This part joins a landing strut to the underside of a drone's frame. Four per aircraft, 800 a year.

The origin is where the strut's axis meets the frame plate's underside (z = 0, x outward). The strut is a carbon tube, 24 mm outside and 21 inside, and runs down and outward at 20° from vertical. Its upper end lies 38 mm down that axis, and the skid 445 mm down. Crews must be able to change a strut in the field.

The plate has 4.5 mm holes at x = −5 and 33, y = 0. M4 screws come down through them and reach 11 mm below the plate. The plate's outer edge runs aslant over the bracket: on two of the four it goes straight from x = 52.5 at y = −14.5 to x = 40.8 at y = 14.5, and on the other two it is mirrored.

In a 3 g landing the skid pushes up with 140 N. Mud, wet grass and vibration are normal. Keep it light.

At the skid, 140 N acts 152 mm outboard of the origin. The bracket pries on the plate's edge at x = 47, and the inner screw takes about 270 N, which is little for M4. So weight decides the shape, and I mill it from 6061-T6.

A 6 mm flange, 29 mm wide, lies against the plate, with a 10 mm web below it. Two M4 threads run 13 mm down into the web. A pocket between them, cut from above, leaves 2 mm of flange and 1.5 mm web sides, and the frame plate covers it. A second pocket outside the outer screw, at x = 37.5 to 45.5, would save 4 g, but a corner of it would stick out past the plate's edge by up to 2.6 mm and let in mud and water, so I leave the bracket solid there.

The web runs into a 29 mm wide socket along the strut. The strut enters it by 47 mm, with 2.5 mm of wall around it. To let it come out again I clamp it: a 1 mm saw cut opens the socket on its outer side, and two M3 screws across the cut close it. The socket is bored on an angle plate, at 20°. The cut is made with a 100 mm saw that stops with its centre at x = 70, z = −67, which leaves the arbor's collars 22 mm beside the web. To cut as deep, an 80 mm saw would have to stop with its centre 12 mm from the web; its 22 mm bore takes 11 of them, so the collars would hit the web.

The part in CadQuery (millimetres):

```python
"""Leg bracket."""

import math
import cadquery as cq

PITCH = {2: 0.4, 2.5: 0.45, 3: 0.5, 4: 0.7, 5: 0.8, 6: 1.0}  # ISO 261 coarse
CLEAR = {2: 2.4, 2.5: 2.9, 3: 3.4, 4: 4.5, 5: 5.5, 6: 6.6}  # ISO 273 medium
LEAD_IN = 0.4

LOWER_Z = 429
SKID_Z = 11
SPLAY = 20
STRUT_D = 24
STRUT_L = 390
TEE_FLOOR = 16.5
LEG_L = (LOWER_Z - SKID_Z) / math.cos(math.radians(SPLAY))
BRACKET_L, BRACKET_OUT, BRACKET_W, BRACKET_WEB, BRACKET_FLANGE, BRACKET_SOCKET_L = 85, 48, 29, 10, 6, 51
BRACKET_SCREWS = [(-5, 0), (33, 0)]
BRACKET_POCKETS = [(14, 29, 24)]  # x, length, depth in the web: only between the screws, where the frame plate covers it
BRACKET_SKIN, BRACKET_WEB_SKIN, BRACKET_POCKET_R = 2, 1.5, 3.2
SLIT, BRACKET_SAW, BRACKET_SAW_END = 1, 100, (70, -67)  # the slitting saw, and where its centre stops: its arbor's collars clear the web


def holes(plane, points, d, depth):
    return plane.pushPoints(points).circle(d / 2).extrude(-depth)


def tapped(plane, points, m, depth):
    """A blind thread, with the core hole three pitches deeper."""
    core = holes(plane, points, round(m - PITCH[m], 2), depth + 3 * PITCH[m])
    return holes(plane, points, m, depth).union(core)


def window(x, length, width, depth, r):
    return (
        cq.Workplane("XY")
        .box(length, width, depth, centered=(True, True, False))
        .edges("|Z")
        .fillet(r)
        .translate((x, 0, -depth))
    )


def along_strut(across, down):
    a = math.radians(SPLAY)
    return (across * math.cos(a) + down * math.sin(a), across * math.sin(a) - down * math.cos(a))


def splayed(body):
    """From upright, with z up the strut, to its place in the bracket."""
    return body.rotate((0, 0, 0), (0, 1, 0), -SPLAY)


half, slant = BRACKET_W / 2, math.radians(SPLAY)
corner = (BRACKET_OUT, (BRACKET_OUT * math.sin(slant) - BRACKET_L) / math.cos(slant))
inner = -half / math.cos(slant)
socket_top = BRACKET_L - BRACKET_SOCKET_L

web = (
    cq.Workplane("XZ")
    .polyline([(inner, 0), (BRACKET_OUT, 0), corner, along_strut(0, BRACKET_L), along_strut(0, socket_top), along_strut(-half, socket_top)])
    .close()
    .extrude(BRACKET_WEB / 2, both=True)
    .edges(cq.selectors.NearestToPointSelector((corner[0], 0, corner[1])))
    .fillet(2)
)
flange = (
    cq.Workplane("XZ")
    .polyline([(inner, 0), (BRACKET_OUT, 0), (BRACKET_OUT, -BRACKET_FLANGE), (inner + BRACKET_FLANGE * math.tan(slant), -BRACKET_FLANGE)])
    .close()
    .extrude(half, both=True)
)
socket = (
    cq.Workplane("XY", origin=(0, 0, -BRACKET_L))
    .box(BRACKET_W, BRACKET_W, BRACKET_SOCKET_L, centered=(True, True, False))
    .edges("|Z and <X")
    .fillet(10)
)

# the strut's bore, with a 90 degree chamfer on its mouth
bore_end = -LEG_L + TEE_FLOOR + STRUT_L
bore = (
    cq.Workplane("XZ")
    .polyline([
        (0, -BRACKET_L),
        (STRUT_D / 2 + LEAD_IN, -BRACKET_L),
        (STRUT_D / 2, -BRACKET_L + LEAD_IN),
        (STRUT_D / 2, bore_end),
        (0, bore_end),
    ])
    .close()
    .revolve(360, (0, 0, 0), (0, 1, 0))
)
slit = (
    cq.Workplane("XZ")
    .center(BRACKET_SAW_END[0], BRACKET_SAW_END[1] - BRACKET_SAW / 2)
    .slot2D(2 * BRACKET_SAW, BRACKET_SAW, 90)
    .extrude(SLIT / 2, both=True)
)

web_face = cq.Workplane("XZ", origin=(0, -BRACKET_WEB / 2, 0))
pinch = [along_strut(18, s) for s in (56, 76)]

part = (
    web.union(flange)
    .union(splayed(socket))
    .cut(splayed(bore))
    .cut(slit)
    .cut(holes(web_face, pinch, 3, BRACKET_WEB))
    .cut(holes(web_face, pinch, CLEAR[3], BRACKET_WEB / 2))
    .cut(tapped(cq.Workplane("XY"), BRACKET_SCREWS, 4, 13))
)
for x, length, depth in BRACKET_POCKETS:
    part = part.cut(window(x, length, BRACKET_W - 2 * BRACKET_SKIN, BRACKET_FLANGE - BRACKET_SKIN, BRACKET_POCKET_R))
    part = part.cut(window(x, length, BRACKET_WEB - 2 * BRACKET_WEB_SKIN, depth, BRACKET_POCKET_R))

result = part
```
